Carries a robot's thumb and swings it across the palm, from 15 to 100 degrees. Datum: a point on the swing axis, z along that axis and away from the fingertips, x outward; in mm.

- Swing axis: a 5.96 mm spindle, between two palm lugs that leave free z −3.5 to 9. A 2 mm cross pin along y at z 4 locks the base to the spindle.
- Thumb joint: a 3 mm pin along y at x 50, z −48. The straight thumb points toward the fingertips and 35 degrees outward. Its root is 13.4 wide.
- Thumb actuator: a cylinder 11.94 across and 40 long, bonded in. It lies parallel to the straight thumb, 7 outside the joint pin, and begins 20 behind it. It pushes with up to 140 N.
- One design has to serve both hands.
- 1,000 a year, indoors. The base is seen and touched.

Hub, slanted arm and actuator barrel point in different directions, and hub and barrel have rounded outsides. Milling would take many set-ups, and a mould would need slides. I sinter it from PA12, which at 1,000 a year needs no tool.

All interfaces lie on one plane, so I make the part symmetrical about it, and the same piece fits left and right.

The hub is 13 mm across and 12 mm high, which leaves 0.25 mm to each palm lug. A 9 mm thick arm leads from it to the barrel. The arm's outer edges are drawn square, and so are those of the hub, of the barrel's ends and of the thumb's lugs; as the base is touched, they must all be rounded by 0.5 mm before it is made. The barrel's bore runs 44 mm, so it holds the actuator over its whole length and leaves a long bond for the 140 N. In front of it two lugs, each 3 mm thick and 14 mm apart, take the thumb's root with 0.3 mm of play on each side.

Sintered holes come out rough, and can be 0.2 mm or more off size. All of them are therefore sintered 0.4 mm smaller than drawn, and reamed to the drawn size in a jig. The holes for the hinge pin and the cross pin are drawn 0.08 mm under size, so that a smooth dowel grips. The hub's 6 mm bore leaves the spindle 0.04 mm of play, and the barrel's 12 mm bore leaves 0.03 mm all round the actuator for the glue.

The model, in FreeCAD:

```python
"""Thumb base."""

import math
import FreeCAD as App
import Part
from FreeCAD import Vector

X, Y, Z = Vector(1, 0, 0), Vector(0, 1, 0), Vector(0, 0, 1)


def smooth_edge(points, start, end):
    """A cubic spline through points at even parameters, with the derivatives start and end at its ends."""
    last = len(points) - 1
    poles = [points[0], points[0] + start * (1 / 3), *points[1:-1], points[-1] - end * (1 / 3), points[-1]]
    for _ in range(50):
        for i in range(1, last):
            before, after = 1 / 4 if i == 1 else 1 / 6, 1 / 4 if i == last - 1 else 1 / 6
            poles[i + 1] = (points[i] - poles[i] * before - poles[i + 2] * after) * (1 / (1 - before - after))
    curve = Part.BSplineCurve()
    curve.buildFromPolesMultsKnots(poles, [4] + [1] * (last - 1) + [4], [float(i) for i in range(last + 1)], False, 3)
    return curve.toShape()


def cross_section(z, x0, x1, y0, y1, n, mid):
    """The outline across Z at z: x0 to x1 wide at height mid, y0 to y1 high. n: 2 an ellipse, 3 full, 6 nearly square."""
    x, half, edges = (x0 + x1) / 2, (x1 - x0) / 2, []
    for way, high in ((1, y1 - mid), (-1, mid - y0)):
        fine = []
        for k in range(201):
            t = k * math.pi / 200
            rise = abs(math.sin(t)) ** (2 / n) if 0 < k < 200 else 0
            across = math.copysign(abs(math.cos(t)) ** (2 / n), math.cos(t))
            fine.append(Vector(x + way * half * across, mid + way * high * rise, z))
        run = [0]
        for a, b in zip(fine, fine[1:]):
            run.append(run[-1] + (b - a).Length)
        points = [fine[0]]
        for k in range(1, 12):
            s = run[-1] * k / 12
            i = sum(r <= s for r in run) - 1
            points.append(fine[i] + (fine[i + 1] - fine[i]) * ((s - run[i]) / (run[i + 1] - run[i])))
        points.append(fine[-1])
        tangent = Y * (way * run[-1] / 12)
        edges.append(smooth_edge(points, tangent, tangent * -1))
    return Part.Wire(edges)


def even(rows):
    """Rows at even steps, on curves that pass through the given ones and never overshoot them: a loft through uneven sections bulges."""
    steps = [math.hypot(b[0] - a[0], max(abs(v - u) for u, v in zip(a[1:5], b[1:5]))) for a, b in zip(rows, rows[1:])]
    rates = [[(v - u) / h for u, v in zip(a, b)] for a, b, h in zip(rows, rows[1:], steps)]
    slopes = [rates[0], *([2 * p * q / (p + q) if p * q > 0 else 0 for p, q in zip(a, b)] for a, b in zip(rates, rates[1:])), rates[-1]]
    out, count = [], len(rows) + 4
    for i in range(count):
        s, k = i * sum(steps) / (count - 1), 0
        while k < len(steps) - 1 and s > steps[k]:
            s, k = s - steps[k], k + 1
        t, h = s / steps[k], steps[k]
        out.append([(1 + 2 * t) * (1 - t) ** 2 * a + t * (1 - t) ** 2 * h * p + t * t * (3 - 2 * t) * b + t * t * (t - 1) * h * q for a, b, p, q in zip(rows[k], rows[k + 1], slopes[k], slopes[k + 1])])
    return out


def body(rows):
    """A smooth solid along Z through rows (z, x0, x1, y0, y1, n)."""
    rows = [(*r, (r[3] + r[4]) / 2) for r in rows]
    return Part.makeLoft([cross_section(*r) for r in even(rows)], True, False, False, 8)


def wrap(x, *wheels):
    """The outline across X at x that a band takes round circles (y, z, radius), anticlockwise; a radius of 0 is a corner."""
    spans, edges = [], []
    for (u0, v0, r0), (u1, v1, r1) in zip(wheels, wheels[1:] + wheels[:1]):
        spans.append(math.atan2(v1 - v0, u1 - u0) - math.acos((r0 - r1) / math.hypot(u1 - u0, v1 - v0)))
    for k, (u, v, r) in enumerate(wheels):
        start, sweep = spans[k - 1], (spans[k] - spans[k - 1]) % math.tau
        on = [Vector(x, u + r * math.cos(start + sweep * f), v + r * math.sin(start + sweep * f)) for f in (0, 0.5, 1)]
        u1, v1, r1 = wheels[(k + 1) % len(wheels)]
        if r:
            edges.append(Part.Arc(*on).toShape())
        edges.append(Part.makeLine(on[2], Vector(x, u1 + r1 * math.cos(spans[k]), v1 + r1 * math.sin(spans[k]))))
    return Part.Face(Part.Wire(edges))


PUSH_Y, PUSHER, LUG_Z = 7, (12, 20, 60), 16  # the pusher's axis; its diameter, front and back; the root of the knuckle lugs
ANCHOR = (-5.2, 4.7)
THUMB_AT = (50, 0, -48)
THUMB_SLANT = 35
SWING_BUSH, SWING_LUGS, SWING_PIN_Z = (6, 8, 4), (-7.5, 9), 4  # the thumb's spindle turns in two bushes, in lugs of the palm below and above its hub
HINGE_PIN, LINK_PIN, NYLON_GRIP = 3, 2, 0.08  # smooth dowels, and their interference in the sintered parts


def knuckle_lugs(spans):
    return [wrap(a, (0, 0, 4.8), (4.8, LUG_Z, 0), (-8, LUG_Z, 0), (*ANCHOR, 2.8)).extrude(X * (b - a)) for a, b in spans]


def thumb_knuckle():
    """The thumb's knuckle on its base, whose X points away from the swing axis."""
    return App.Placement(Vector(*THUMB_AT), App.Rotation(Y, -THUMB_SLANT) * App.Rotation(Z, -90))


low, high = SWING_LUGS[0] + SWING_BUSH[2] + 0.25, SWING_LUGS[1] - 0.25

barrel = body([(LUG_Z, -11, 11, -9, 15.5, 3.6), (36, -11, 11, -8, 16.5, 2.8), (PUSHER[2], -8.5, 8.5, -2, 15.5, 2.2)])
barrel = barrel.fuse(knuckle_lugs([(-10, -7), (7, 10)])).removeSplitter()
barrel = barrel.cut(Part.makeCylinder((HINGE_PIN - NYLON_GRIP) / 2, 20, Vector(-10, 0, 0), X))
barrel = barrel.cut(Part.makeCylinder(PUSHER[0] / 2, PUSHER[2] - LUG_Z, Vector(0, PUSH_Y, LUG_Z), Z))

base = Part.makeCylinder(6.5, high - low, Vector(0, 0, low))
corners = [(0, low), (10, low), (25, -20), (28, -17), (15.5, 0.5), (10, high), (0, high)]
outline = Part.makePolygon([Vector(x, -4.5, z) for x, z in corners + corners[:1]])
base = base.fuse(Part.Face(outline).extrude(Y * 9)).removeSplitter()
base = base.fuse(barrel.transformed(thumb_knuckle().toMatrix())).removeSplitter()
base = base.cut(Part.makeCylinder(SWING_BUSH[0] / 2, high - low, Vector(0, 0, low)))
base = base.cut(Part.makeCylinder((LINK_PIN - NYLON_GRIP) / 2, 14, Vector(0, -7, SWING_PIN_Z), Y))

result = base.removeSplitter()
Part.show(result)
```
